Where a robot vacuum's removable bin meets the robot, air must not leak in round the mouth, or the suction is lost.

- Bin's mouth: 144 x 15 mm, corner radius 3 mm, in a flat ABS face with at least 4 mm of land on every side.
- The robot's face opposite is flat and parallel, with an opening of the same size.
- The gap between the faces is 3.2 mm with the bin latched, and up to 3.75 mm along the lower edge when all play is taken up.
- The bin closes straight toward the robot, by hand, against a light latch. The part stays on the bin.
- Suction is under 1.5 kPa. Fine dust and hair pass through the mouth, and nothing should hang into it.
- It is closed and opened daily for years.
- Yearly need: 100,000.

The gap varies by more than half a millimetre, so the seal has to be soft and much thicker than that variation. I choose a flat foam frame, 5 mm thick, stuck to the bin with double-sided tape. It is squeezed by 1.8 mm, or 36%, when latched, and still by 25% where the gap is widest. Foam of 4 mm would keep only 6% there and could leak.

The opening matches the mouth at 144 x 15 mm, so no edge hangs in the stream to collect hair. The band round it is 3.5 mm wide, which fits the 4 mm land with room for placing it. A narrow band also keeps the area down to about 11.6 cm², and with it the force that the hand and the latch must overcome.

It is a plain flat outline, so a steel-rule die cuts it from sheet in one stroke.

The part in OpenSCAD (millimetres):

```openscad
// Mouth gasket.

$fn = 96;

MOUTH_Y = [-72, 72];
MOUTH_Z = [26, 41];
MOUTH_R = 3;

GASKET_T = 5;
GASKET_BAND = 3.5;
GASKET_R = 2;

eps = 0.01;

// A rectangle between two corners, rounded by r.
module rect(x, y, r) {
    translate([x[0] + r, y[0] + r])
        offset(r = r)
            square([x[1] - x[0] - 2 * r, y[1] - y[0] - 2 * r]);
}

module mouth_gasket() {
    difference() {
        linear_extrude(GASKET_T)
            rect(MOUTH_Y + GASKET_BAND * [-1, 1], MOUTH_Z + GASKET_BAND * [-1, 1], GASKET_R);
        translate([0, 0, -eps])
            linear_extrude(GASKET_T + 2 * eps)
                rect(MOUTH_Y, MOUTH_Z, MOUTH_R);
    }
}

mouth_gasket();
```
